A ring is needed round the foot of an indoor robot's body, to hide the edge of its base plate, take knocks from feet and door frames, and locate the wall panels. Datum: floor under the axle; x rearward, z up.

1. The aluminium base plate lies at z = 58 to 63. Outline 448 x 518, corners R 64 about (±153, ±188), sides crowned by 7.
2. It has M4 threads at (±123, ±236), (-199, ±178) and (182, ±218). The screws have button heads 7.6 across, on washers 12 x 1.
3. Wall panels, 3 thick, end at z = 71.6, their outer faces above the plate's edge. Higher up they swell like a barrel, 5.8 further out at the waist at z = 142. Lugs 16 wide reach 4 lower, at x = -150, -50, 50 and 135 on both sides and at y = ±178 in front.
4. The ring must stay centred through room temperature changes.
5. Nothing below z = 50. No screws visible from outside.
6. 1,000 a year.

Knocks at foot height favour a tough, cheap plastic that dents rather than cracks: polypropylene, moulded as one ring, so there are no joints to catch.

In section it is a hook. A 2.8 mm web stands on the base plate, a 3 mm ledge runs outward under the wall panels, and an outer wall hangs down to z = 56. That covers the plate's edge with 2.3 mm to spare. The wall leans outward to its fullest line at z = 69.8, so knocks at foot height land on the skirt before the panels. A door frame is upright, though, and 0.4 % of uneven shrinkage can draw this line in by 1.1 mm at the sides. It therefore stands 1.5 mm outside the panels' waist, which leaves 0.4 mm at that limit; with only 0.5 mm, the frame could strike the panels first.

PP shrinks unevenly: 0.4 % over the 284 mm from the middle to the farthest screw is 1.1 mm. The eight inner ears therefore have 8 x 4.8 mm slots that point at the middle. Each lets an M4 screw shift 2 mm along it, and together they keep the ring centred.

Ten slots in the ledge, 18 mm long, take the 16 mm lugs and hold the panels' feet without screws. They leave a lug 1 mm each way, because the same 0.4 % shifts the front slots by 0.7 mm at y = ±178. Slots 17 mm long would leave only 0.5 mm, and a ring at that limit wouldn't take the lugs. Across the slots, the panels' feet can bend by the 0.6 mm that is missing.

The part in build123d (millimetres):

```python
"""Skirt."""

import math
from build123d import *

SIDES = (-1, 1)
CORNER_X, CORNER_Y, CORNER_R, CROWN = 153, 188, 70, 7
WAIST_Z, BARREL_R = 142, 430
WALL = 3
DRAFT = 1
SHUT_OFF = 5
WALL_FOOT_Z = 71.6
LUG_W = 16
SIDE_LUGS = (-150, -50, 50, 135)
FRONT_LUG_Y = 178
SKIRT_Z, SKIRT_EDGE_Z, SKIRT_TOP_Z, SKIRT_OUT, SKIRT_IN = 56, 69.8, 71.3, 1.5, -2.2
SKIRT_LIP, SKIRT_WEB = -3.6, -13
GATE_X, GATE_FLAT_W, GATE_Z = CORNER_X + CORNER_R + CROWN + SKIRT_WEB - WALL + 0.4, 20, SKIRT_TOP_Z + 1.5
SKIRT_SCREWS = [(x, s * 236) for x in (-123, 123) for s in SIDES] + [(-199, s * 178) for s in SIDES] + [(182, s * 218) for s in SIDES]
SKIRT_SLOT = (8, 4.8)
GATE_POCKET = (4.4, 14, 0.8)  # in the ledge, front and rear: room for what is left of the moulding gates under the wall panels there, which cover it
BASE_Z = 58
BASE_T = 5
FLOOR_Z = BASE_Z + BASE_T


def sin(angle):
    return math.sin(math.radians(angle))


def cos(angle):
    return math.cos(math.radians(angle))


def tan(angle):
    return math.tan(math.radians(angle))


def tuck(z):
    """How far the barrel lies inside its waist at height z."""
    return (z - WAIST_Z) ** 2 / (2 * BARREL_R)


def rear_x(y, z):
    """The skin's x on the rear face; the front is its mirror image."""
    return CORNER_X + CORNER_R + CROWN * (1 - (y / CORNER_Y) ** 2) - tuck(z)


def plan(grow=0.0, corner=(CORNER_X, CORNER_Y, CORNER_R)):
    """The outline from above: four crowned sides and four round corners, grown all round."""
    x, y, r = corner[0], corner[1], corner[2] + grow
    end, side = (2 * math.degrees(math.atan(CROWN / half)) for half in (y, x))
    a = [(i * (x + r * cos(end)), j * (y + r * sin(end))) for i, j in ((1, 1), (-1, 1), (-1, -1), (1, -1))]
    b = [(i * (x + r * sin(side)), j * (y + r * cos(side))) for i, j in ((1, 1), (-1, 1), (-1, -1), (1, -1))]
    with BuildSketch() as outline:
        with BuildLine():
            ThreePointArc(a[3], (x + r + CROWN, 0), a[0])
            RadiusArc(a[0], b[0], -r)
            ThreePointArc(b[0], (0, y + r + CROWN), b[1])
            RadiusArc(b[1], a[1], -r)
            ThreePointArc(a[1], (-x - r - CROWN, 0), a[2])
            RadiusArc(a[2], b[2], -r)
            ThreePointArc(b[2], (0, -y - r - CROWN), b[3])
            RadiusArc(b[3], a[3], -r)
        make_face()
    return outline.sketch


def tiers(*rows, ruled=True):
    """A solid lofted through the outline at rows of (grow, z)."""
    with BuildPart() as body:
        loft([plan(grow).moved(Location((0, 0, z))) for grow, z in rows], ruled=ruled)
    return body.part


def gate_bar():
    """A drafted bar whose ends leave a flat on the skirt's web at its two gates, front and rear."""
    with BuildPart() as bar:
        for drop in (0, GATE_Z - SKIRT_Z):
            with BuildSketch(Plane.XY.offset(GATE_Z - drop)):
                Rectangle(2 * (GATE_X + drop * tan(DRAFT)), GATE_FLAT_W + 2 * drop * tan(SHUT_OFF))
        loft(ruled=True)
    return bar.part


ledge, bore = SKIRT_TOP_Z - WALL, SKIRT_WEB - WALL
with BuildPart() as skirt:
    add(tiers((SKIRT_IN, SKIRT_Z), (SKIRT_OUT, SKIRT_EDGE_Z), (SKIRT_IN - 1, SKIRT_TOP_Z)))
    add(tiers((SKIRT_LIP, SKIRT_Z), (SKIRT_LIP - 0.2, ledge)), mode=Mode.SUBTRACT)
    # Web that stands on the base plate, with ears for its screws
    add(tiers((SKIRT_WEB - 0.2, FLOOR_Z), (SKIRT_WEB, ledge)))
    with BuildPart(mode=Mode.SUBTRACT):
        add(tiers((bore, FLOOR_Z), (bore + 0.3, SKIRT_TOP_Z)))
        with BuildSketch(Plane.XY.offset(FLOOR_Z)):
            for x, y in SKIRT_SCREWS:
                way = math.atan2(math.copysign(max(abs(y) - CORNER_Y, 0), y), math.copysign(max(abs(x) - CORNER_X, 0), x))
                with Locations(Pos(x, y) * Rot(0, 0, math.degrees(way)) * Pos(9, 0)):
                    SlotCenterToCenter(18, 14)
        extrude(amount=WALL, mode=Mode.SUBTRACT)
    add(gate_bar(), mode=Mode.SUBTRACT)
    with BuildSketch(Plane.XY.offset(FLOOR_Z)), Locations([Pos(x, y) * Rot(0, 0, math.degrees(math.atan2(y, x))) for x, y in SKIRT_SCREWS]):
        SlotOverall(*SKIRT_SLOT)
    extrude(amount=WALL, mode=Mode.SUBTRACT)
    with BuildSketch(Plane.XY.offset(SKIRT_TOP_Z)), GridLocations(2 * rear_x(0, WALL_FOOT_Z) - GATE_POCKET[0], 0, 2, 1):
        RectangleRounded(*GATE_POCKET[:2], 1)
    extrude(amount=-GATE_POCKET[2], taper=SHUT_OFF, mode=Mode.SUBTRACT)
    # Slots for the lugs of the wall panels, with 1 mm each way for uneven shrinkage
    with BuildPart(mode=Mode.SUBTRACT):
        with BuildSketch(Plane.XY.offset(ledge - 1)):
            with Locations([(x, s * 250) for x in SIDE_LUGS for s in SIDES]):
                Rectangle(LUG_W + 2, 40)
            with Locations([(-215, s * FRONT_LUG_Y) for s in SIDES]):
                Rectangle(40, LUG_W + 2)
        extrude(amount=WALL + 2)
        add(tiers((-tuck(SKIRT_TOP_Z) + 0.2, SKIRT_Z), (-tuck(SKIRT_TOP_Z) + 0.5, WALL_FOOT_Z + 2)), mode=Mode.INTERSECT)
        add(tiers((-tuck(ledge) - WALL - 0.3, SKIRT_Z), (-tuck(ledge) - WALL - 0.6, WALL_FOOT_Z + 2)), mode=Mode.SUBTRACT)

result = skirt.part
```
